- Joins valve stem to air drive, and lets a worm turn both by hand. Datum: stem axis, z up from the valve's top face.
- **Stem:** 14 mm square, up to z 15.
- **Bearings:** 30 mm bore from z 0 to 15, 25 mm bore from z 51.5 to 106. Grease must stay between them.
- **Air drive:** 17 mm square socket, z 106.5 to 122.5.
- **Worm:** module 2, pitch diameter 22.4 mm, axis 39.2 mm from the stem at z 34.5. It swings out sideways when air is used.
- **Travel:** 90°, each end adjustable by 5°. Two M8 stop screws, 21 mm either side of the stem, end 10 mm in front of its axis.
- **Room:** 32 mm radius around the stem, but only 27 mm to the front.
- **Loads:** 59 Nm through the teeth; 127 Nm from air drive to stem.
- 3,000 a year.

Two torques meet here: 127 Nm straight down the shaft, and 59 Nm from the worm. Shaft and sector are one casting in GJS-600, turned, milled and zinc plated.

With the worm 39.2 mm away, the pitch radius is 39.2 − 11.2 = 28 mm. At module 2 that is a 28-tooth wheel. Only a sector is toothed, with 11 gaps. They cover the 100° of adjustable travel, with a tooth to spare at each end. The sector's two flanks lie 10 mm off the axis and meet the stop screws.

The teeth carry 59 / 0.028 = 2.1 kN. They are hollowed to wrap around the worm, so they touch along a line and not at a point.

The upper square is the weak section: 127,000 / 1,013 mm³ = 125 MPa in shear, against about 210 at yield. The lower end has a 14 mm socket, 16 mm deep.

Each journal has its O-ring groove at the outer end, so the bearing behind it stays in grease.

The model, in CadQuery:

```python
"""Segment gear."""

from math import atan2, cos, hypot, pi, radians, sin, sqrt, tan
import cadquery as cq

SIDES = (-1, 1)
IN = 25.4
LOW_JOURNAL, TOP_JOURNAL = 30, 25
PLAY = 0.05
RING_GROOVE = 2.15
SPIGOT_H = 2.5
STEM_SQUARE = 14
CASE_FLOOR = 15
CASE_TOP = 51
GASKET_T = 0.5
PEDESTAL_H = 52
WORM_MODULE = 2
SEGMENT_TEETH = 28
WORM_PITCH_D = 22.4
SEGMENT_W = 18
WORM_LEAD = pi * WORM_MODULE
THROAT_R = WORM_PITCH_D / 2 - WORM_MODULE
SEGMENT_GAPS = [(k + 0.5) * 360 / SEGMENT_TEETH for k in range(-2, 9)]
WORM_Y = (WORM_MODULE * SEGMENT_TEETH + WORM_PITCH_D) / 2
WORM_Z = 34.5
SEGMENT_D = WORM_MODULE * (SEGMENT_TEETH + 3)
SEGMENT_HUB_D = 35
SEGMENT_FLANK = 10
DRIVE_SQUARE = 17
DRIVE_TOP = 121
SEGMENT_STEPS = [
    0,
    (LOW_JOURNAL - PLAY, CASE_FLOOR),
    (SEGMENT_HUB_D, CASE_TOP + GASKET_T - 0.4),
    (TOP_JOURNAL - PLAY, CASE_TOP + PEDESTAL_H + SPIGOT_H),
    (22.5, DRIVE_TOP),
]
SEGMENT_GROOVES = [
    (LOW_JOURNAL - 3, 2, RING_GROOVE),
    (TOP_JOURNAL - 3, SEGMENT_STEPS[3][1] - 4, RING_GROOVE),
]  # at the outer ends, so that both journals lie in the grease
SOCKET_DEPTH = 16


def drill(d, depth):
    """A drill with its point, upwards from the origin."""
    point = d / 2 / tan(radians(59))
    return spun([(0, 0), (d / 2, 0), (d / 2, depth), (0, depth + point)])


def spun(points):
    return cq.Workplane("XZ").polyline(points).close().revolve(360, (0, 0), (0, 1))


def contour(steps, edge=0.4):
    """Radius and height along a shaft, from its start and the diameter and end of each step; outer corners are chamfered."""
    points, z, sizes = [], steps[0], [0, *(d for d, _ in steps[1:]), 0]
    for (d, end), before, after in zip(steps[1:], sizes, sizes[2:]):
        points += [(d / 2 - edge, z), (d / 2, z + edge)] if d > before else [(d / 2, z)]
        points += [(d / 2, end - edge), (d / 2 - edge, end)] if d > after else [(d / 2, end)]
        z = end
    return [(0, steps[0]), *points, (0, z)]


def ring(bore, outside, height, z=0):
    return cq.Workplane("XY", origin=(0, 0, z)).circle(outside / 2).circle(bore / 2).extrude(height)


def polar(r, angle):
    return (r * cos(angle), r * sin(angle))


def quadrant(radius, hub, flank, width):
    """A quarter circle on a hub, its flanks set back from the axes."""
    corner = cq.Workplane("XY").box(2 * radius, 2 * radius, width).translate((radius - flank, radius - flank, 0))
    return (
        cq.Workplane("XY")
        .cylinder(width, radius)
        .intersect(corner)
        .union(cq.Workplane("XY").cylinder(width, hub))
    )


def throat_gap():
    """The tooth gap on the x axis that the worm sweeps: each slice of its thread rolls on the wheel as a rack."""
    worm, wheel, slope = WORM_PITCH_D / 2, WORM_MODULE * SEGMENT_TEETH / 2, tan(radians(20))

    def contact(y, z, side):
        r = hypot(y, z)
        along = side * (WORM_LEAD / 4 - (r - worm) * slope) + WORM_MODULE / 2 * atan2(z, y)
        touch = (y - worm) / (side * slope * y / r + WORM_MODULE / 2 * z / r ** 2)
        return polar(hypot(touch, WORM_Y - y), atan2(touch, WORM_Y - y) + (along - touch) / wheel)

    sections = []
    for z in (k * (SEGMENT_W + 0.2) / 8 for k in range(-4, 5)):
        tip, floor = (sqrt((worm + h * WORM_MODULE) ** 2 - z ** 2) for h in (1, 1.25))
        rise, fall = ([contact(tip + (THROAT_R - 0.5 - tip) * k / 4, z, s) for k in range(5)] for s in SIDES)
        sections.append(
            cq.Workplane("XY", origin=(0, 0, z))
            .spline(rise)
            .lineTo(WORM_Y, 0)
            .lineTo(*fall[-1])
            .spline(fall[-2::-1], includeCurrent=True)
            .threePointArc(polar(WORM_Y - floor, atan2(z, floor) / SEGMENT_TEETH), rise[0])
            .wire()
            .val()
        )
    return cq.Workplane(obj=cq.Solid.makeLoft(sections))


# toothed segment
part = (
    quadrant(SEGMENT_D / 2, SEGMENT_HUB_D / 2, SEGMENT_FLANK, SEGMENT_W)
    .edges("|Z")
    .filter(lambda e: hypot(e.Center().x, e.Center().y) < SEGMENT_HUB_D / 2 + 1)
    .fillet(IN / 4)
)
throat = cq.Solid.makeTorus(WORM_Y, THROAT_R)
part = part.cut(cq.Workplane(obj=throat).rotate((0, 0, 0), (0, 0, 1), 180))
gap = throat_gap()
for angle in SEGMENT_GAPS:
    part = part.cut(gap.rotate((0, 0, 0), (0, 0, 1), angle))

# shaft
part = part.translate((0, 0, WORM_Z)).union(spun(contour(SEGMENT_STEPS)))
for root, z, width in SEGMENT_GROOVES:
    part = part.cut(ring(root, root + 12, width, z))

# flats on the shaft's end
flats = (
    cq.Workplane("XY", origin=(0, 0, SEGMENT_STEPS[3][1]))
    .rect(40, 40)
    .rect(DRIVE_SQUARE - PLAY, DRIVE_SQUARE - PLAY)
    .extrude(40)
)
part = part.cut(flats)

# socket for the stem
part = part.cut(cq.Workplane("XY").rect(STEM_SQUARE, STEM_SQUARE).extrude(SOCKET_DEPTH))
part = part.cut(drill(STEM_SQUARE + 0.5, SOCKET_DEPTH + 3))

result = part
```
